- Closes most of an opening in the top face of a steel frame, so that tools and feet of equipment don't drop in.
- Datum: the first of two M4 tapped holes in a narrow rib; x runs outward along the rib. The second hole is at x = 55.
- Cross tubes flush with the rib border the opening: one from x = −85 to −25, the other from x = 80 to 140.
- Side rails begin at y = ±162. A rim tube, flush too, cuts off the opening's right outer corner, from (61.5, −162) to (80, −130). Close the left side (+y) to within 5 mm of its rail. On the right, leave at least 50 mm open for a hand.
- Equipment above allows 8 mm over the frame, screw heads included.
- It bears a leaning hand, 200 N. Sixty are needed a year, for indoor use.

A flat plate does this job, since the frame's tops are flush. It reaches from x = −95 to 95, so it rests on both cross tubes and spans 105 mm between them. Across, it runs from 160 mm on the left to 100 mm on the right. That leaves 2 mm at one rail and 62 mm for the hand at the other. The rim tube narrows the hand's gap to 30 mm at its outer end, but from x = −25 to 68 it is at least 50 mm wide.

In 3 mm S235, a 200 N hand at mid-span gives 5.3 N m. If only 100 mm of the plate's width carries it, the stress is 35 MPa. With a low screw head of 2.2 mm the whole stands 5.2 mm above the frame.

The plate is 190 × 260 mm, cut by laser with 3 mm corner radii, then powder coated. Its two 4.5 mm holes lie 30 mm off the plate's centre line, because the rib isn't under the middle of the cover.

The model, in build123d:

```python
"""Bay cover. The origin is the middle of its underside; the brief's datum, the first tapped hole, lies at (0, -30)."""

from build123d import *

BAY_COVER, BAY_COVER_AT, BAY_COVER_SCREWS = (190, 260, 3), (405, 30), (405, 460)
M4_CLEAR = 4.5
MIN = (Align.CENTER, Align.CENTER, Align.MIN)


def plate(length, width, t, corner):
    with BuildPart() as piece:
        with BuildSketch():
            RectangleRounded(length, width, corner)
        extrude(amount=t)
    return piece.part


with BuildPart() as piece:
    add(plate(*BAY_COVER, 3))
    with Locations(*[(r - BAY_COVER_AT[0], -BAY_COVER_AT[1]) for r in BAY_COVER_SCREWS]):
        Cylinder(M4_CLEAR / 2, BAY_COVER[2], align=MIN, mode=Mode.SUBTRACT)

result = piece.part
```
